Between the two table drives of a desktop glue robot lies an open gap over the electrics. This part closes it as the middle of the deck.

- The gap is 148 mm wide and 474 mm long, between flat drive sides.
- It stands on two cross tubes, 107 and 367 mm behind the front edge. Each has holes for M5 screws from below, 35 mm either side of the middle.
- The deck surface lies 28 mm above the tubes. Moving saddles pass 11 mm above it.
- It must bear a hand leaning anywhere on it, about 200 N, and keep spilt glue off the wiring.
- No screws on top, where glue would fill them.
- 400 a year.

A constant section with a clean top calls for an extrusion: 6063, sawn to 473.4 mm. It is 147.4 mm wide, so 0.3 mm remains on each side, enough to slide it in and too little for much glue to pass. The press alone does not hold that width: it strays by about 0.8 mm either way, so a plank pressed to size may come out at 148.2 mm and not enter the gap. The section is therefore extruded with 1 mm more on each edge, 149.4 mm in all, and milled to 147.4 mm, its corners broken.

The drives' sides come from the press too, and where each stands out by 0.4 mm the gap is only 147.2 mm. So the drives' M5 screws are tightened only once the plank is in: their 5.5 mm holes let each drive give way by 0.25 mm, which opens the gap to 147.7 mm.

The top is 3 mm thick. Two legs carry it down to the tubes, and each ends in a foot 6 mm thick and 15 mm wide, tapped M5 over the tube's holes. The screws come from below and the top stays whole.

The edges overhang the legs by about 30 mm. A hand's 200 N there, spread over 100 mm of length, gives 200 x 30 / (100 x 3² / 6) = 40 MPa, well within 6063-T6. An 8 mm skirt stiffens each edge.

The part in build123d (millimetres):

```python
"""Middle plank."""

from itertools import product as combinations
from build123d import *

def both(size, middle=0):
    return (middle - size, middle + size)


def grid(*axes):
    return list(combinations(*(a if isinstance(a, (tuple, list)) else (a,) for a in axes)))


PX = (1, 0, 0)
NZ = (0, 0, -1)
CUT = Mode.SUBTRACT
PITCH = {3: 0.5, 4: 0.7, 5: 0.8, 6: 1, 8: 1.25}
CORE = {3: 2.5, 4: 3.3, 5: 4.2, 6: 5, 8: 6.8}
FOOT_H = 15
BASE_H = 120
BASE_L = 474
DECK_Z = FOOT_H + BASE_H
SKIN = 3
CROSS_LEDGE = 92
CROSS_X = both(130, BASE_L / 2)
CROSS_TOP = FOOT_H + CROSS_LEDGE
TABLE_Y = 138
BED_HALF = 64
PLANK_GAP, PLANK_LEG, PLANK_HOLE = 0.3, 30, 39
MIDDLE_PLANK_W = 2 * (TABLE_Y - BED_HALF)
PLANK_STOCK = 1  # on each edge of the extruded section, milled off to width


def facing(point, way):
    return Location(Plane(point, z_dir=way))


def block(xs, ys, zs, mode=Mode.ADD):
    with Locations((sum(xs) / 2, sum(ys) / 2, sum(zs) / 2)):
        Box(abs(xs[1] - xs[0]), abs(ys[1] - ys[0]), abs(zs[1] - zs[0]), mode=mode)


def patch(xs, ys, radius=0, mode=Mode.ADD):
    with Locations((sum(xs) / 2, sum(ys) / 2)):
        if radius:
            RectangleRounded(abs(xs[1] - xs[0]), abs(ys[1] - ys[0]), radius, mode=mode)
        else:
            Rectangle(abs(xs[1] - xs[0]), abs(ys[1] - ys[0]), mode=mode)


def drill(points, way, d, depth):
    """Holes into a face that looks along way."""
    with Locations(*[facing(p, way) for p in points]):
        Cylinder(d / 2, depth, align=(Align.CENTER, Align.CENTER, Align.MAX), mode=CUT)


def tap(points, way, m, depth, blind=True):
    drill(points, way, m, depth)
    if blind:
        drill(points, way, CORE[m], depth + 2 * PITCH[m])


def draw_out(section, x0, x1):
    extrude(Plane.YZ.offset(x0) * section, amount=x1 - x0, dir=PX)


def plank_section(width, stock=0):
    half, high = width / 2 - PLANK_GAP, DECK_Z - CROSS_TOP
    with BuildSketch() as section:
        patch(both(half + stock), (high - 8, high), 0.5)
        patch(both(half - SKIN), (0, high - SKIN), 1, CUT)
        for side in both(1):
            leg = width / 2 - PLANK_LEG
            patch((side * leg, side * (leg - SKIN)), (0, high - 1))
            patch((side * leg, side * (leg - 15)), (0, 6))
    return section.sketch


width = MIDDLE_PLANK_W

with BuildPart() as piece:
    draw_out(plank_section(width, PLANK_STOCK), PLANK_GAP, BASE_L - PLANK_GAP)
    for side in both(1):  # the edges are milled to width
        block((0, BASE_L), (side * (width / 2 - PLANK_GAP), side * width), (0, DECK_Z), CUT)
    tap(grid(CROSS_X, both(width / 2 - PLANK_HOLE), 0), NZ, 5, 6, blind=False)

result = piece.part
```
